A removable load rack has a rim of 35 mm square 304 tube with 2 mm walls. I need the bars across it. Take the rack's centreline as x = 0.

The rim's inner faces are at x ±540, and the bar's top and bottom must be level with the rim's. It lies on two rails, 40 mm wide, centred at x ±320, and everything is welded together.

The rack carries 300 kg on three bars. One bar may have to take all of it midway between the rails. Over the rim, at x ±557, it takes a third. Drill rods and steel props are thrown on it, in wet mine air, and scraped surfaces won't be repainted. Nine are needed a year.

Scraped paint would soon rust, so I stay with 304 and take the rim's own tube, 35 mm square with 2 mm walls. It makes the top level and welds to the rim wall to wall.

The tube's section modulus is about 2,630 mm³. With 2,943 N midway over 640 mm, the moment is 471 N m and the stress in the undrilled tube about 180 MPa, under the 210 or so at which 304 yields. A third of the load over the rim, 237 mm out from the rail, gives about 90 MPa.

The bar is sawn square to 1,080 mm, so that it fits between the rim's inner faces. Once both ends are welded the air inside is trapped, and its heat would blow through the last bit of seam. A 4 mm vent in the underside lets it out, where rain doesn't fall in. It sits out past the rail, at x = 500, because the full load pulls the underside hardest in the middle: a hole there would raise the stress to about 194 MPa across the section, and at its edge to three times the plain tube's, nominally 540 MPa, so the edge would yield and repeated loads might crack it. At x = 500 the load midway hardly bends the tube, and a third of it over the rim, 57 mm further out, gives only about 21 MPa in the plain tube and some 64 MPa at the hole's edge.

The part in build123d (millimetres):

```python
"""Cross bar."""

from build123d import *

RACK_W = 1150
TUBE = 35
TUBE_WALL = 2
TUBE_R = 3
VENT_D, VENT_X = 4, 500  # weld vent on the underside, out past the rail, where the tube is hardly bent


def tube_section(wide, high, plane):
    with BuildSketch(plane) as section:
        RectangleRounded(wide, high, TUBE_R)
        RectangleRounded(wide - 2 * TUBE_WALL, high - 2 * TUBE_WALL, TUBE_R - TUBE_WALL, mode=Mode.SUBTRACT)
    return section.sketch


with BuildPart() as bar:
    extrude(tube_section(TUBE, TUBE, Plane.YZ), RACK_W / 2 - TUBE, both=True)
    with Locations((VENT_X, 0, -TUBE / 2)):
        Hole(VENT_D / 2, 2 * TUBE_WALL)

result = bar.part
```
